A gas strut on each side helps to lift our crawler's hood. I need the stud that holds the strut's lower eye to the frame: 200 a year.

Datum is the outer face of the deck's folded edge, 6 mm thick, with a 9 mm hole. An M8 × 16 bolt comes through it from inside. The strut's eye is 10 mm thick, 22 mm across and has a 12 mm bore; its middle must lie 19 mm out from the datum. With the hood shut, a hood rail passes 38 mm from the datum, so stay short of it.

The strut pushes across the stud with up to 1.5 kN and swings as the hood moves. A fitter unclips it with the hood propped open. Dust and water get in here.

The bolt comes from behind, so the stud needs a tapped foot rather than a thread of its own. It is M8, 12 mm deep; the bolt has 10 mm left after the deck's edge.

The foot is 20 mm across because it must resist tipping. The strut's 1.5 kN at 19 mm gives 28.5 N m, which a 9.5 mm lever turns into 3 kN of extra pull on the bolt. A tightened M8 bolt holds that.

The foot is 13.8 mm high, which puts the eye in its place with 0.2 mm of play on each side. The journal is 11.9 mm and sees 47 MPa at the shoulder. Past the eye, a groove of 10 mm diameter takes an E-clip that comes off by hand tool. The tip ends at 28.5 mm, 9.5 mm short of the rail.

All of it is round, so it is turned from free-cutting bar, then zinc plated.

The model, in CadQuery:

```python
"""Foot stud."""

import cadquery as cq

DECK_Y = 410
STRUT_Y = 429
STRUT_EYE = 10

CLIP_D = 10
CLIP_GROOVE = 1.3
FOOT_STUD = STRUT_Y - STRUT_EYE / 2 - DECK_Y
STUD_THREAD = 12

clip_groove = (
    cq.Workplane("XY", origin=(0, 0, FOOT_STUD + STRUT_EYE + 0.2))
    .circle(10)
    .circle(CLIP_D / 2)
    .extrude(CLIP_GROOVE)
)

result = (
    cq.Workplane("XY")
    .circle(10)
    .extrude(FOOT_STUD - 0.2)
    .faces("<Z")
    .edges()
    .chamfer(0.5)
    .faces(">Z")
    .workplane()
    .circle(5.95)
    .extrude(STRUT_EYE + 4.5 + 0.2)
    .faces(">Z")
    .edges()
    .chamfer(0.8)
    .cut(clip_groove)
    .faces("<Z")
    .workplane()
    .hole(8, STUD_THREAD)
)
```
